This piece is the floor, front and back of an EDM machine's work tank, 1,362 x 716 x 410 mm outside. Datum: front left lower corner; x right, y back, z up.

- **Below:** a flat iron slide. The work table stands on it through eight 40 mm steel pads, welded into the floor at x 565, 865 and 1,165 with y 245 and 545, and at x 565 and 1,165 with y 395.
- **Ends and partition:** flat walls, welded in.
- **Door:** closes an opening from x 262 to 1,274, from z 88 upward. Its 16 mm seal presses on the front round it. Behind the front stand a sill tube, top z 83, and a post from x 1,279.
- **Floor ports (x, y):** welded-in nipples, G2 at 143, 520 and G3/8 at 205, 345; welded-in 26.9 mm pipe at 120, 660. The slide begins at x 250, clear of them.
- **Front (x, z):** 68 mm gauge at 59, 335, with three M3 screws on an 82 mm circle; M8 x 1 sensor at 236, 392. The partition at x 226 and a welded wall at y 80 keep the oil away from the gauge, whose 6 mm tube comes through the partition at z 385 in a push-in grommet.

Oil of 840 kg/m³ stands to z 378, rises to z 397 when the overflow takes the pump's full 80 l/min, and must not leak. Yearly need: 120.

Leaks start at seams, so floor, front and back are one sheet of S235, laser cut and bent. The two long floor edges then need no weld.

- **Thickness:** 3 mm. Taken as an upright strip held only at the floor, the back wall sees 840 x 9.81 x 0.394³ / 6 = 84 N m per metre, or 56 MPa.
- **Back rim:** 25 mm turned inward stiffens the long free edge.
- **Door opening:** its edge stands 5 mm past the sill and the post. That step gives the welder room for a seam along each tube. The lower corners have a 15 mm radius.
- **Pad holes:** 40.1 mm, so the pads pass right through. Table and work then stand metal to metal on the slide, and the thin floor carries none of their weight.
- **Ports:** all holes are cut in the flat blank; the small threads are tapped in the sheet. The sensor's thread comes up to 9 mm under the oil when the overflow runs full, and would weep there if screwed in dry, so the sensor is set in oil-proof thread sealant, which is renewed whenever the sensor is turned. The tube's grommet in the partition then lies up to 17 mm under the oil, and the gauge's hole has no seal to stop what seeps past: the partition's designer is asked to have the grommet sealed into its 10 mm hole, and the tube into the grommet, with oil-proof sealant.

The part in build123d (millimetres):

```python
"""Tank shell."""

import math
from build123d import *

ADD, CUT = Mode.ADD, Mode.SUBTRACT
TURNS = {"+Z": (0, 0, 0), "-Z": (180, 0, 0), "+X": (0, 90, 0), "-X": (0, -90, 0), "+Y": (-90, 0, 0), "-Y": (90, 0, 0)}
G38 = 16.66
G2 = 59.61
PIPE_HOLE = 27


def at(x=0, y=0, z=0, way="+Z", spin=0):
    """A place whose own z axis points the given way."""
    return Location((x, y, z), TURNS[way]) * Rot(0, 0, spin)


def polar(radius, angle):
    return radius * math.cos(math.radians(angle)), radius * math.sin(math.radians(angle))


def circle_of(radius, count, z=0, way="+Z", start=0):
    return [at(*polar(radius, start + 360 * k / count), z, way) for k in range(count)]


def grid(xs, ys, zs, way="+Z", spin=0):
    return [at(x, y, z, way, spin) for x in xs for y in ys for z in zs]


def within(frames, places):
    return [frame * place for frame in frames for place in places]


def both(half, middle=0):
    return middle - half, middle + half


X_AT = 115
Y_AT = 140
SLIDE_TOP = 960
TABLE_H = 150
TABLE_SCREWS = grid((-300, 0, 300), both(150), [TABLE_H - 23])
TABLE_PAD_D = 40
TABLE_PAD_T = 5
TABLE_DOWELS = grid(both(300), [0], [-20])
TABLE_PADS = [at(place.position.X, place.position.Y) for place in TABLE_SCREWS + TABLE_DOWELS]
TANK = at(-750, -255, SLIDE_TOP)
TANK_T, CHAMBER_L, CHAMBER_W, TANK_H, PARTITION_X, TANK_RIM = 3, 1130, 710, 410, 226, 25
TANK_L, TANK_W = PARTITION_X + CHAMBER_L + 2 * TANK_T, CHAMBER_W + 2 * TANK_T
TABLE = at(X_AT, Y_AT, SLIDE_TOP + TABLE_PAD_T)
FRAME_W = 80
FRAME_LAND = 5
SILL_TOP = TANK_T + FRAME_W
HINGE_POST_X = TANK_L - TANK_T - FRAME_W
OPENING_X, SILL_Z = (262, HINGE_POST_X - FRAME_LAND), SILL_TOP + FRAME_LAND
DOOR_SENSOR = at(236, 0, 392, "+Y")
GAUGE = at(59, 0, 335, "-Y")
GAUGE_SCREWS = circle_of(41, 3, 3, start=90)
OUTLET = at(143, 520)
SUMP_PLUG = at(205, 345)
INLET_X = 120
INLET_Y = 660


def outline(points):
    """A face through corners (u, v) or (u, v, radius)."""
    if sum(a[0] * b[1] - b[0] * a[1] for a, b in zip(points, [*points[1:], points[0]])) < 0:
        points = points[::-1]
    with BuildSketch(mode=Mode.PRIVATE) as sketch:
        Polygon(*[p[:2] for p in points], align=None)
        for radius in sorted({p[2] for p in points if len(p) > 2 and p[2]}):
            corners = [p[:2] for p in points if p[2:] == (radius,)]
            fillet([v for v in sketch.vertices() if any(math.dist((v.X, v.Y), c) < 1e-4 for c in corners)], radius)
    return sketch.sketch


def rect(u0, u1, v0, v1, radius=0):
    return [(u0, v0, radius), (u1, v0, radius), (u1, v1, radius), (u0, v1, radius)]


def prism(axis, points, start, end, mode=ADD):
    """An outline extruded along X (y, z), Y (x, z) or Z (x, y)."""
    low, high = sorted((start, end))
    plane = {"X": Plane.YZ.offset(low), "Y": Plane.XZ.offset(-high), "Z": Plane.XY.offset(low)}[axis]
    extrude(plane * outline(points), high - low, dir=plane.z_dir, mode=mode)


def folded(axis, path, t, start, end, radius=None):
    """Sheet of thickness t on the left of a path, bent at its corners; the inside radius is t unless given."""
    radius = radius or t
    ways = [(Vector(*b) - Vector(*a)).normalized() for a, b in zip(path, path[1:])]
    near, far = [], []
    for point, before, after in zip(path, [ways[0], *ways], [*ways, ways[-1]]):
        turn = before.cross(after).Z
        shift = Vector(-before.Y - after.Y, before.X + after.X) * (t / (1 + before.dot(after)))
        radii = (0, 0) if abs(turn) < 1e-9 else (radius + t, radius) if turn > 0 else (radius, radius + t)
        near.append((*point, radii[0]))
        far.append((point[0] + shift.X, point[1] + shift.Y, radii[1]))
    prism(axis, near + far[::-1], start, end)


def rounds(places, d, z0, z1, mode=ADD):
    """A cylinder along the z axis of each place."""
    with Locations(*within(places, [at(z=(z0 + z1) / 2)])):
        Cylinder(d / 2, abs(z1 - z0), mode=mode)


def tapped_holes(screws, size, grip, depth):
    """Threads that begin a grip's length under screws' heads."""
    rounds(screws, size, -grip - depth, -grip, CUT)


def seen_from(frame, places):
    return within([frame.inverse()], places)


with BuildPart() as shell:
    folded("X", [(0, TANK_H), (0, 0), (TANK_W, 0), (TANK_W, TANK_H), (TANK_W - TANK_RIM, TANK_H)], TANK_T, 0, TANK_L)
    prism("Y", rect(*OPENING_X, SILL_Z, TANK_H + 30, 15), 0, TANK_T, CUT)
    rounds(seen_from(TANK, within([TABLE], TABLE_PADS)), TABLE_PAD_D + 0.1, -TABLE_PAD_T, 0, CUT)
    rounds([GAUGE], 69, -TANK_T, 0, CUT)
    tapped_holes(within([GAUGE], GAUGE_SCREWS), 3, 3, TANK_T)
    rounds([DOOR_SENSOR], 8, 0, TANK_T, CUT)  # M8 x 1; the sensor is set in oil-proof thread sealant
    for place, d in ((OUTLET, G2), (SUMP_PLUG, G38), (at(INLET_X, INLET_Y), PIPE_HOLE)):
        rounds([place], d, 0, TANK_T, CUT)

result = shell.part
```
